This gear turns a lead screw that moves a load along the rail of an outdoor inspection robot. It is the last gear of a small train in a closed end case.

Datum: the screw's axis, with z = 0 on the outer face of its bearing.
- Journal 8 mm, with a flat 0.5 mm deep from z = 1 to 6.
- The bearing's inner ring is 12.5 mm across; its seal lies 0.4 mm below the face.
- A thin M8 nut tightens against the gear at z = 14.
- It meshes with an acetal idler: module 1, 20 degrees, 32 teeth, from z = 7 to 14, centre distance 25 mm.
- Torque 0.68 N m, peak 1.35, at about 440 rpm, in both directions.
- Damp air, no regular greasing.
- 20 a year.

A centre distance of 25 mm at module 1 leaves 50 − 32 = 18 teeth. They fill z = 7 to 14, the idler's full face. At peak torque the tooth force is 1.35 / 0.009 = 150 N, about 70 MPa at the root, which stainless 303 takes easily. It also resists damp and runs dry against acetal.

The space below the teeth becomes a 14 mm hub, so the nut clamps the gear straight onto the bearing's inner ring. The hub passes over the recessed seal without touching it. An M3 set screw at z = 3.5 meets the middle of the flat, so the drive doesn't depend on the nut's friction alone.

The blank is turned and its bore reamed in one chucking, then the teeth are hobbed on that bore, which keeps them true to the journal. The teeth are thinned by 0.08 mm for backlash.

CAD program (build123d, mm):

```python
"""Pinion."""

import math
from functools import cache
from build123d import *

LEAD_IN = 0.5
UP = (0, 0, 1)
DOWN = (0, 0, -1)
BACK = (0, 1, 0)
B708 = (8, 22, 7)  # bore, outside, width of the lead screw's angular contact bearing; an opposed pair takes the screw's thrust
MODULE = 1
PINION_TEETH = 18
GEAR_FACE = 7
GEAR_HUB = 14
BACKLASH = 0.08
HANGING = (Align.CENTER, Align.CENTER, Align.MAX)


def facing(points, way=UP):
    """A place at each point, with its z pointing the given way: out of the face that is drilled, or up a screw's head."""
    return [Plane(point, z_dir=way).location for point in points]


def section(*corners):
    """Half section of a turned piece, from corners (diameter, z) or (diameter, z, chamfer)."""
    plain, points = [Vector(c[0] / 2, c[1]) for c in corners], []
    for k, corner in enumerate(corners):
        here, beside = plain[k], (plain[k - 1], plain[(k + 1) % len(plain)])
        points += [here + (other - here).normalized() * corner[2] for other in beside] if len(corner) > 2 else [here]
    with BuildSketch(Plane.XZ) as sketch:
        Polygon(*points, align=None)
    return sketch.sketch


def drill(points, way, d, depth):
    with Locations(*facing(points, way)):
        Cylinder(d / 2, depth, align=HANGING, mode=Mode.SUBTRACT)


def seat(points, way, d, depth, lead_in=LEAD_IN):
    """A bore with a lead-in chamfer."""
    drill(points, way, d, depth)
    with Locations(*facing(points, way)):
        Cone(d / 2, d / 2 + lead_in, lead_in, align=HANGING, mode=Mode.SUBTRACT)


def gear_outline(module, teeth, helix=0):
    """Involute teeth of 20 degrees, one of them on +x."""
    slant = math.cos(math.radians(helix))
    pitch_r, angle = module * teeth / 2 / slant, math.atan(math.tan(math.radians(20)) / slant)
    base, tip, root = pitch_r * math.cos(angle), pitch_r + module, pitch_r - 1.25 * module
    involute = lambda a: math.tan(a) - a
    half = lambda r: (math.pi / 2 - BACKLASH / module) / teeth + involute(angle) - involute(math.acos(min(base / r, 1)))
    at = lambda r, a: (r * math.cos(a), r * math.sin(a))
    low = max(base, root + 0.3 * module)
    radii, foot, step = (low, (low + tip) / 2, tip), half(low) + 0.22 * module / root, 2 * math.pi / teeth
    edges = []
    for a in (k * step for k in range(teeth)):
        rising, falling = [at(r, a - half(r)) for r in radii], [at(r, a + half(r)) for r in radii[::-1]]
        edges += [Edge.make_line(at(root, a - foot), rising[0]), Edge.make_three_point_arc(*rising), Edge.make_line(rising[2], falling[0]), Edge.make_three_point_arc(*falling),
                  Edge.make_line(falling[2], at(root, a + foot)), Edge.make_line(at(root, a + foot), at(root, a + step - foot))]
    return Face(Wire(edges))


def hub_gear(teeth, bore, hub):
    with BuildPart() as gear:
        revolve(section((0, 0), (GEAR_HUB, 0, 0.3), (GEAR_HUB, hub), (0, hub)), Axis.Z)
        extrude(Pos(0, 0, hub) * gear_outline(MODULE, teeth), GEAR_FACE, UP)
        seat([(0, 0, 0)], DOWN, bore, hub + GEAR_FACE, 0.3)
    return gear.part


@cache
def make_pinion():
    with BuildPart() as gear:
        add(hub_gear(PINION_TEETH, B708[0], GEAR_FACE))
        drill([(0, GEAR_HUB / 2, GEAR_FACE / 2)], BACK, 3, GEAR_HUB / 2)
    return gear.part


result = make_pinion()
```
